Card panels hang on this frame and slide along it, at the top and bottom of a square turning cage. The datum is the cage's axis, at the frame's own level.

The frame rests on four spokes of 5 mm wire, set at right angles. They reach 101.9 mm from the axis, with their centres 5 mm below the frame's. Each side takes two panel hooks, 19 mm wide, with soft liners shaped to snap round a 5 mm bar whose centre is 97.5 mm from the axis. A hook slides from the spoke out to 66.3 mm from the middle of the side, and its way must be straight and smooth.

The worst load is 11 N down on each of the eight hooks, at 55.5 mm from the middle of each side. Indoors, painted. Four per rack: 40,000 a year.

The liners fix the section at 5 mm round, so this is a wire part: S355 steel, bent to a 200 mm square on a CNC wire bender.

All four corners have a centre-line radius of 7.5 mm. Inside that is 5 mm, one wire diameter, and a single tool does them all. Each side then stays straight to 90 mm from its middle, well past the 66.3 mm that the hooks use.

The wire's ends meet in the middle of one side, directly over a spoke. A 0.2 mm gap is left for the butt weld to close. The spoke backs the weld, and the hooks stop short of it.

If the corners carried nothing, each hook would bend the side with 11 x 55.5 = 610 N mm, or 50 MPa. Powder coating follows once the frame is welded to its spokes.

The part in CadQuery (millimetres):

```python
"""Rim."""

import cadquery as cq

ROD = 5  # diameter of the wire
ROD_BEND = 1.5 * ROD
RIM_SIDE = 200
RIM_HALF = (RIM_SIDE - ROD) / 2
RIM_GAP = 0.2  # closed by the butt weld
RIM_STRAIGHT = RIM_HALF - ROD_BEND  # where the corner bends begin

path = (
    cq.Workplane("XY")
    .moveTo(RIM_GAP / 2, RIM_HALF)
    .lineTo(RIM_STRAIGHT, RIM_HALF)
    .tangentArcPoint((RIM_HALF, RIM_STRAIGHT), relative=False)
    .lineTo(RIM_HALF, -RIM_STRAIGHT)
    .tangentArcPoint((RIM_STRAIGHT, -RIM_HALF), relative=False)
    .lineTo(-RIM_STRAIGHT, -RIM_HALF)
    .tangentArcPoint((-RIM_HALF, -RIM_STRAIGHT), relative=False)
    .lineTo(-RIM_HALF, RIM_STRAIGHT)
    .tangentArcPoint((-RIM_STRAIGHT, RIM_HALF), relative=False)
    .lineTo(-RIM_GAP / 2, RIM_HALF)
)

result = (
    cq.Workplane("YZ", origin=(RIM_GAP / 2, RIM_HALF, 0))
    .circle(ROD / 2)
    .sweep(path)
)
```
